Three live bimetal tips bend to the right in an overload relay, and this sliding bar must pass on the travel of whichever is hottest, with up to 3 N from one tip at about 230 °C and at least 8 mm of creepage between tips. From the middle of the cold left tip, the tips stand at 0, 10.3 and 20.6 mm to the right, each 1.2 mm thick, 4 mm high and leaning 3.5°; the bar drives a lever's 2 mm pin at 29.1 mm, 0.5 mm up, and must clear the lever's output pin 5.5 mm above that one. It slides 0.9 mm left and 4.4 mm right in a slot 2 mm deep, under guides 6.5 mm up, while the spine of a second bar lies below, its top 3.5 mm down and 2.6 mm down near the lever. That bar's own lugs, 1.4 mm wide, stand to the left of each tip and reach 3.3 mm up; 50,000 are made a year.

The hottest strip alone must be able to move the bar, so a lug stands to the right of each tip and nothing ties the bar to the cooler ones. PPS-GF40 is used because PBT would melt at 230 °C; the flat comb is injection moulded, 1.6 mm thick.

The spine runs 3.5 to 6.4 mm above the tips' centre line, 1.5 mm clear of the live metal. Creepage along this bar must therefore go up one lug, along the spine and down the next, about 12 mm. The second bar offers a shorter way: its lugs end 0.2 mm below this spine, too small a gap to count as a break. Up this bar's lug, along the spine, over the gap and down the second bar's lug to the next tip is 2.1 + 6.2 + 0.2 + 1.9 = 10.4 mm when cold. A hot tip that runs ahead of a cold one on its right shortens this by as much; a lost phase trips the relay at 1.7 mm or less, which leaves 8.7 mm, still over the 8 mm needed.

Each lug is 1.4 mm wide. With one tip pushing 3 N, 3.5 mm from the spine, it sees 3 × 3.5 / (1.6 × 1.4² / 6) = 20 MPa.

At the right the bar drops to a plate with a 2.2 mm hole for the lever's pin. The hole sits 0.1 mm to the right of the pin, so its driving side already touches and no travel is lost.

The model, in CadQuery:

```python
"""Driver bar. Its lugs lie ahead of the three tips: the hottest strip drives it.
x = 0 is the relay's left side, 5.5 mm left of the left tip's middle; z = 0 is the tips' centre line."""

from math import radians, tan
import cadquery as cq

PLAY = 0.2
PITCH, POLE_Z = 10.3, 53
POLES = [9.25 + i * PITCH for i in range(3)]  # middle planes of the brackets that carry the bimetal strips
BRACKET_T = 1.3
BIMETAL_T = 1.2
BIMETAL_ROOT = -51
LEAN = 3.5
STRIPS = [x - (BRACKET_T + BIMETAL_T) / 2 for x in POLES]
BAR_ENDS = (3.4, 37.6)
BAR_Y = -10
BAR_T = 1.6
SPINE = (3.5, 6.4)
BAR_LUG = 1.4
STRIP_TIPS = [x - (BAR_Y - BIMETAL_ROOT) * tan(radians(LEAN)) for x in STRIPS]
LUG_AT = (BIMETAL_T + BAR_T * tan(radians(LEAN))) / 2
LINK = (34.6, 53.5)
LINK_PIN = 2


def rect(u0, u1, v0, v1):
    return [(u0, v0), (u1, v0), (u1, v1), (u0, v1)]


def pad(outline):
    """Extrudes an outline in XZ to the thickness of the bar."""
    return cq.Workplane("XZ").polyline(outline).close().extrude(BAR_T / 2, both=True)


def comb(side):
    """A lug beside each live tip, on a spine that stands off them for 12 mm of creepage along the bar."""
    body = pad(rect(BAR_ENDS[0], LINK[0] - 2.6, side * SPINE[0], side * SPINE[1]))
    for x in STRIP_TIPS:
        body = body.union(pad(rect(x + side * LUG_AT, x + side * (LUG_AT + BAR_LUG), side * SPINE[0], side * (PLAY - SPINE[0]))))
    return body


bar = comb(1).union(pad(rect(STRIP_TIPS[2] + LUG_AT, BAR_ENDS[1], -2.3, SPINE[0])))
bar = bar.cut(
    cq.Workplane("XZ")
    .moveTo(LINK[0] + PLAY / 2, LINK[1] - POLE_Z)  # the play lies ahead of the lever's pin
    .circle((LINK_PIN + PLAY) / 2)
    .extrude(BAR_T, both=True)
)

result = bar
```
